Each wing of a small drone slides onto tubes and is kept from sliding off by a tongue, which this part receives inside the body. Take the inner face of the body's end rib and the underside of the tongue as datums. The tongue is 14 mm wide and 8 mm high and reaches 19 mm past the rib; an M4 x 25 thumbscrew crosses it from below, 11 mm past the rib, and its shoulder stops 10 mm under the tongue. The skins lie 13 mm below the datum and 26 mm or more above it, with an 11 mm hole under the screw. Someone may lift the whole aircraft by one wing tip, which pulls 60 N outward. Two go in each aircraft, 300 a year.

The screw should work as a pin through the tongue, held on both sides of it. That makes the part a tunnel with a post below and a threaded boss above.

- The tunnel leaves 0.3 mm round the tongue, so that the wing goes home by hand.
- The post is 9 mm across and ends where the screw's shoulder stops. With the floor it guides the screw over 9.7 mm: 60 N / (4 x 9.7) = 1.55 MPa, even if this side takes all of it.
- The boss takes a melted-in M4 insert 6 mm long, since a thread in nylon would wear with every rigging.
- A flange 32 by 24 mm and 2.5 mm thick spreads the glue on the rib. The outward pull presses it against the rib.

Tunnel, crossing bore and flange in one piece would need slides in a mould. Printing in PA12 powder needs no tool.

CAD program (build123d, mm):

```python
"""Lock socket. The thumbscrew passes through the tongue as a shear pin, into an insert in the roof.

The origin lies on the screw's axis, level with the tongue's underside; x runs outward to the rib's inner face at x = 11, and z up.
"""

from build123d import *

ROOT = 186
PLY = 3
LOCK_X = 172
LOCK_Z = -3
LOCK_SEAT = -13
TONGUE = (14, 8)
LOCK_PLAY = 0.3
LOCK_INSERT = 6
BASE = (Align.CENTER, Align.CENTER, Align.MIN)
HANG = (Align.CENTER, Align.CENTER, Align.MAX)


def block(x, y, z):
    """A box between two values on each axis."""
    return Solid.make_box(x[1] - x[0], y[1] - y[0], z[1] - z[0], Plane((x[0], y[0], z[0])))


LOCK_TOP = TONGUE[1] + 2 * LOCK_PLAY + LOCK_INSERT

face, half = ROOT - PLY - LOCK_X, TONGUE[0] / 2 + LOCK_PLAY
with BuildPart() as socket:
    add(block((-10, face), (-half - 2.5, half + 2.5), (-3, TONGUE[1] + 3)))
    add(block((face - 2.5, face), (-16, 16), (-8, TONGUE[1] + 8)))
    Cylinder(4.5, LOCK_Z - LOCK_SEAT, align=HANG)
    Cylinder(5, LOCK_TOP, align=BASE)
    add(block((-10, face), (-half, half), (-LOCK_PLAY, TONGUE[1] + LOCK_PLAY)), mode=Mode.SUBTRACT)
    Cylinder(2.15, 40, mode=Mode.SUBTRACT)
    with Locations((0, 0, LOCK_TOP)):
        Cylinder(2.5, LOCK_INSERT + LOCK_PLAY, align=HANG, mode=Mode.SUBTRACT)

result = socket.part
```
